- Holds a satellite receiver with compass above an aircraft's body, clear of the motor wiring, with open sky over it.
- Stands on a conical stub. Heights count from the stub's axis. At the mast's centre the stub's top is at 24.2 mm, and it falls outward at 4.5°. Its wall is 1.8 mm, with a 14.5 mm hole.
- The stub carries 14 A motor leads along its axis.
- Receiver: 45 mm across, 8 mm high, 20 g, with a six-wire lead from its underside into the stub.
- A 68 mm cap closes over it with its rim at height 80. It has three bosses, 5.5 across at radius 26 and ending at height 77, for 2.2 mm tapping screws from below, heads 4.2 across.
- Propeller tips pass 72 mm from the mast's centre line.
- Landing shock of 12 g. Outdoors in dry weather.
- 50 a year.

The load is small: the receiver's 20 g, about 9 g of cap and about 20 g of mast make 49 g, which at 12 g is 5.8 N. Shape decides the process. The mast needs a saddle foot, a hollow stem and a flared head in one piece, and at 50 a year that means powder-printed nylon.

The receiver's floor is at height 77, which puts the compass that far above the motor leads. The head is 68 mm wide to match the cap, leaving 38 mm to the blade tips.

The stem is 20 mm outside and 16 inside, which passes the lead. Below it, a 14 mm spigot with an 11 mm bore drops through the stub's hole and centres the mast. The foot is cut to the stub's cone with 0.15 mm for glue.

A shallow ring on the head centres the cap. Three 2.6 mm holes have 4.8 mm recesses below, which give the screw heads flat seats in the flare.

The model, in CadQuery:

```python
"""Mast."""

import math
import cadquery as cq

STUB_R = 235
STUB_D = 39
STUB_TAPER = 4.5
BOND = 0.15  # glue line on formed faces
MAST_R = 175
MAST_D = 20
MAST_SPIGOT = 14
HEAD_D = 68
HEAD_Z = 80
HEAD_FLOOR = HEAD_Z - 3
CAP_SCREW_R = 26
CAP_SCREWS = 3


def stub_radius(r, wall=0):
    return STUB_D / 2 - wall + (STUB_R - r) * math.tan(math.radians(STUB_TAPER))


def stub_cone(wall=0, root=70):
    return (
        cq.Workplane("XZ")
        .moveTo(root, 0)
        .lineTo(root, stub_radius(root, wall))
        .lineTo(STUB_R, stub_radius(STUB_R, wall))
        .lineTo(STUB_R, 0)
        .close()
        .revolve(360, (0, 0), (1, 0))
    )


saddle = stub_cone(-BOND).rotate((0, 0, 0), (0, 1, 0), 180).translate((MAST_R, 0, 0))
foot, floor = stub_radius(MAST_R), HEAD_FLOOR

mast = (
    cq.Workplane("XZ")
    .moveTo(MAST_D / 2, 56)
    .spline(
        [(15, 70), (26, 74), (HEAD_D / 2, HEAD_Z)],
        tangents=[(0, 1), (0, 1)],
        scale=False,
        includeCurrent=True,
    )
    .lineTo(0, HEAD_Z)
    .lineTo(0, foot - 8)
    .lineTo(MAST_D / 2, foot - 8)
    .close()
    .revolve(360, (0, 0), (0, 1))
    .cut(saddle)
)

spigot = cq.Workplane("XY", origin=(0, 0, foot - 4)).circle(MAST_SPIGOT / 2).extrude(10)
rim = cq.Workplane("XY", origin=(0, 0, HEAD_Z)).circle(HEAD_D / 2 - 2.4).extrude(1.5)  # centres the cap
mast = mast.union(spigot).union(rim)

bore = (
    cq.Workplane("XZ")
    .polyline(
        [
            (0, foot + 5),
            (MAST_D / 2 - 2, foot + 5),
            (MAST_D / 2 - 2, floor - 9),
            (14, floor),
            (HEAD_D / 2 - 4.5, floor),
            (HEAD_D / 2 - 4.5, floor + 10),
            (0, floor + 10),
        ]
    )
    .close()
    .revolve(360, (0, 0), (0, 1))
)
wire_hole = cq.Workplane("XY").circle(MAST_SPIGOT / 2 - 1.5).extrude(HEAD_Z + 10)
mast = mast.cut(bore).cut(wire_hole)

screws = (
    cq.Workplane("XY", origin=(0, 0, floor - 2))
    .polarArray(CAP_SCREW_R, 0, 360, CAP_SCREWS)
    .circle(2.6 / 2)
    .extrude(3, both=True)
)
screw_heads = (
    cq.Workplane("XY", origin=(0, 0, floor - 2))
    .polarArray(CAP_SCREW_R, 0, 360, CAP_SCREWS)
    .circle(4.8 / 2)
    .extrude(-4)
)
mast = mast.cut(screws).cut(screw_heads)

result = mast
```
